- One of a pair of links in a breaker's toggle, between a latched cradle and the knee. It also stops the knee when the contacts are closed.
- Datum: the axis of the cradle's link pin, contacts closed. Positions are (toward line, toward front) in mm.
- Both this pin, at its ends, and the knee pin are 3 mm in diameter. The knee must stop at (2.4, -17.5). It arrives from the load side, and the toggle's far end is at (5.5, -32).
- A tube of 5 mm outside diameter, on a fixed pin at (11.5, -5), is there to stop against.
- Sideways, the link has 1.1 mm between the cradle and the next link.
- The pair is pressed with about 250 N: two springs at an estimated 72 N, plus 104 N from the contacts.
- 8,000 operations, greased.
- 400,000 pieces a year.

The link is a flat blank with two holes and a lobe, so one stamping replaces a link and a separate stop. It is 0.8 mm thick, which leaves 0.3 mm of play in its 1.1 mm gap.

The holes are 17.7 mm apart. At 3.1 mm they take the 3 mm pins with little play. Each link carries 125 N, so a pin presses with 125/(3 × 0.8) = 52 MPa. The knee pin can turn under that pressure and would wear a soft hole, hence case-hardened 16MnCr5. At least 1.5 mm of metal surrounds each hole.

The lobe reaches sideways to the tube and meets it with a flat at 45°. Contact comes when the knee is 0.6 mm short of the straight line. There the links are nearly in line and hold the contacts firmly, yet the knee has no dead point to cross when it folds back.

The model, in build123d:

```python
"""Upper link."""

from math import atan2, cos, degrees, dist, radians, sin, tan
from build123d import *

KNEE = (2.9, 30.5)
HIP = (0.5, 48)
CRADLE = (12, 43)
PIN = 3
PLAY = 0.1
SPACER_D = 5
LINK_T = 0.8
CUT = Mode.SUBTRACT


def turned(p, angle, about=(0, 0)):
    y, z, a = p[0] - about[0], p[1] - about[1], radians(angle)
    return about[0] + y * cos(a) - z * sin(a), about[1] + y * sin(a) + z * cos(a)


def step(p, length, angle):
    return turned((p[0] + length, p[1]), angle, p)


def heading(a, b):
    return degrees(atan2(b[1] - a[1], b[0] - a[0]))


def about(origin, corners):
    return [(y - origin[0], z - origin[1], *r) for y, z, *r in corners]


def outline(corners):
    """A face from its corners; a third number rounds that corner."""
    ends = []
    for a, b, c in zip(corners[-1:] + corners, corners, corners[1:] + corners):
        turn = (heading(b, c) - heading(a, b) + 180) % 360 - 180
        lead = b[2] * abs(tan(radians(turn / 2))) if b[2:] else 0
        ends.append((step(b, lead, heading(b, a)), step(b, lead, heading(b, c)), step((0, 0), 1, heading(a, b))))
    with BuildSketch() as sketch:
        with BuildLine():
            for (start, end, way), following in zip(ends, ends[1:] + ends):
                if dist(start, end) > 1e-6:
                    TangentArc(start, end, tangent=way)
                if dist(end, following[0]) > 1e-6:
                    Line(end, following[0])
        make_face()
    return sketch.face()


def disc(d, centre=(0, 0)):
    with BuildSketch() as sketch, Locations(centre):
        Circle(d / 2)
    return sketch.face()


def across(face, x0, x1, mode=Mode.ADD):
    """Extrudes a (y, z) outline from x0 to x1."""
    add(extrude(Plane.YZ.offset(x0) * face, x1 - x0, mode=Mode.PRIVATE), mode=mode)


def plate(corners, holes, x0, x1):
    across(outline(corners), x0, x1)
    for d, centre in holes:
        across(disc(d, centre), x0, x1, CUT)


LOBE = step(CRADLE, -SPACER_D / 2, 45)
UPPER_OUTLINE = about(HIP, [(-3, 51.3, 3), (-0.1, 27.2, 3), (5.2, 27.2, 3), (*step(LOBE, 2.2, -45), 1), (*step(LOBE, -1.8, -45), 1), (3, 51.3, 3)])
UPPER_HOLES = [(PIN + PLAY, p) for p in about(HIP, [HIP, KNEE])]

with BuildPart() as link:
    plate(UPPER_OUTLINE, UPPER_HOLES, -LINK_T / 2, LINK_T / 2)

result = link.part
```
